- Joins a plastic instrument door to its two concealed pivots, and swings with it through 95 degrees.
- Datum: x from the middle, z from the bench, depth forward from the bulkhead; mm.
- Pivots: 4 mm shoulder screws on one vertical axis, x -162, depth 13. They pass through a fixed bracket's arms, whose inner faces are at z 200 and 380. A 0.5 mm washer lies against each arm.
- Door: four bosses with M4 threads at x -150 and -128, z 225 and 355, ending at depth 27. Its side wall's inner face is at x -166.6 there.
- The door's free edge is 332 from the axis. Only 0.5 separates the door from the drawer below, so it must not sag.
- Load: door with shield, about 0.7 kg (1,500 cm² x 3 mm at 1.15 g/cm³, plus 0.12 kg of steel, rounded up), centred 162 from the axis.
- 1,500 a year.

Sag at the free edge is the risk, so both pivot holes sit in one stiff piece. It is a channel of 2 mm galvanised steel, lasered and bent, with an ear at each end.

- **Height:** 178.5 mm over the ears, 176.5 mm between their middles. With the two 0.5 mm washers, a bar of 179 mm would fill the 180 mm between the bracket's arms. That would leave no play, and bent sheet varies by about 0.2 mm on the bar and on the bracket alike. So the top ear sits 0.5 mm lower, which leaves at least 0.5 - 2 x 0.2 = 0.1 mm; the door rests on the lower washer.
- **Pivot holes:** 4.07 mm on 4 mm shoulders. A laser holds only about 0.1 mm, so they are cut at 3.5 mm, then drilled and reamed in line after bending. This play lets the free edge drop by 0.07 x 332/176.5 = 0.13 mm, well within the 0.5 mm gap.
- **Load:** the door's weight pulls on the ears with 0.7 x 9.81 x 162/176.5 = 6.3 N, one way at the top and the other way at the bottom.
- **Web:** 46 mm wide, with four 4.5 mm holes. It spreads the hinge load over four bosses, 130 mm apart in height, so no single spot in the plastic carries it.
- **Ears:** they reach 18.5 mm back from the bosses' ends, 4.5 mm past the axis, and clear the door's side wall.

The part in CadQuery (millimetres):

```python
"""Hinge bar. x and z are the brief's; y = 2 - depth, and grows toward the back."""

import cadquery as cq


def grid(xs, ys):
    return [(x, y) for x in xs for y in ys]


def pm(half, middle=0):
    return middle - half, middle + half


H = 488
THICK = 2
HINGE_X = -162
HINGE_Y = -11
HINGE_Z = (200, 380)
EAR_R = 4.5
PIVOT_HOLE = 4.07
BAR_Y, BAR_END, BAR_BOSSES = -25, -120, grid((-150, -128), pm(65, 290))
CLEAR = {2.5: 2.9, 3: 3.4, 4: 4.5, 5: 5.5, 6: 6.6}


def block(y, low, high, r):
    """Block from y to the ears' tips, with its two edges along x at y rounded."""
    start = HINGE_X - EAR_R + 0.5
    return (
        cq.Workplane("XY", origin=(start, y, low))
        .box(BAR_END - start, HINGE_Y + EAR_R - y, high - low, centered=False)
        .faces("<Y")
        .edges("|X")
        .fillet(r)
    )


# Room for a 0.5 washer at each end, and 0.5 of play at the top
low, high = HINGE_Z[0] + 0.5, HINGE_Z[1] - 0.5 - 0.5

# Channel with bevelled ears
bar = (
    block(BAR_Y, low, high, 2 * THICK)
    .edges("|Z and <X and >Y")
    .chamfer(3 - 0.5)
    .cut(block(BAR_Y + THICK, low + THICK, high - THICK, THICK))
)

# Pivot holes through both ears
bar = bar.cut(
    cq.Workplane("XY", origin=(HINGE_X, HINGE_Y, 0)).circle(PIVOT_HOLE / 2).extrude(H)
)

# Screw holes through the web
bar = bar.cut(
    cq.Workplane("XZ", origin=(0, BAR_Y, 0))
    .pushPoints(BAR_BOSSES)
    .circle(CLEAR[4] / 2)
    .extrude(-THICK)
)

result = bar
```
